The rover's electronics box has two large openings in its top, through which packs and boards are changed. They need one removable cover, and the team wants to see the status lights without opening it. One a year.

Datum: the middle of the box top's front edge. The top is 584 mm wide there and narrows by 9° a side toward the rear.
- The openings run from 10 to 195 mm back, 8 mm either side of the middle, and end about 21 mm inside the side edges.
- M4 threads: on the middle line at 14 and 191 mm; along each side edge at 18, 105 and 192 mm from the front corner, 11 mm in.
- A display begins 227 mm back.

A soft gasket lies under the cover, and metal strips clamp its sides. Desert sun: allow a swing of 40 °C. The box is aluminium.

To show the lights and survive knocks, the cover is clear polycarbonate sheet, 3 mm thick, with its outline routed and its holes drilled. It stays flat, so a single one needs no tool.

It is a trapezium 201 mm long, 581 mm wide in front and 518 mm behind. It ends about 1 mm inside the box's side edges and well short of the display.

Polycarbonate grows more than aluminium. Over the 278 mm from the middle to the farthest side screw, 40 °C makes a difference of 278 × 40 × 42 millionths = 0.47 mm. The side holes are therefore 6 mm for M4 screws, which leaves 1 mm all round. The two middle holes are 5 mm and keep the lid in place, so it grows outward from there. The strips cover the large holes, which a screw head alone would hardly span.

CAD program (CadQuery, mm):

```python
"""Lid. x runs to the rear, with the middle of the box top's front edge at x = 222; z = 0 is the lid's underside."""

import cadquery as cq
from math import cos, radians, sin, tan

BOTH = (-1, 1)
TAPER = 9
BOX_FRONT = 222
BOX_HALF = 292
LID_REAR = 425
LID_T = 3
STRIP_W = 18


def polar(radius, angle, centre=(0, 0)):
    return centre[0] + radius * cos(radians(angle)), centre[1] + radius * sin(radians(angle))


def box_half(x):
    """Half the width of the tapered box and chassis at x."""
    return BOX_HALF - (x - BOX_FRONT) * tan(radians(TAPER))


def on_end(side, along, inset):
    """A point along an end wall from its front corner, set in from the wall."""
    corner = polar(inset, -side * (90 + TAPER), (BOX_FRONT, side * BOX_HALF))
    return polar(along, -side * TAPER, corner)


def trapezium(front, rear, margin):
    return [(front, -box_half(front) - margin), (rear, -box_half(rear) - margin), (rear, box_half(rear) + margin), (front, box_half(front) + margin)]


STRIP_SCREWS_AT = (18, 105, 192)
LID_MIDDLE_SCREWS = [(x, 0) for x in (BOX_FRONT + 14, LID_REAR - 12)]
LID_END_SCREWS = [on_end(s, along, STRIP_W / 2 + 2) for s in BOTH for along in STRIP_SCREWS_AT]
LID_OUTLINE = trapezium(BOX_FRONT + 2, LID_REAR, -1)

lid = (
    cq.Workplane("XY")
    .polyline(LID_OUTLINE)
    .close()
    .extrude(LID_T)
    .edges("|Z")
    .fillet(3)
    .faces(">Z")
    .workplane(origin=(0, 0, LID_T))
    .pushPoints(LID_END_SCREWS)
    .hole(6)  # the lid grows from its middle
    .faces(">Z")
    .workplane(origin=(0, 0, LID_T))
    .pushPoints(LID_MIDDLE_SCREWS)
    .hole(5)
)

result = lid
```
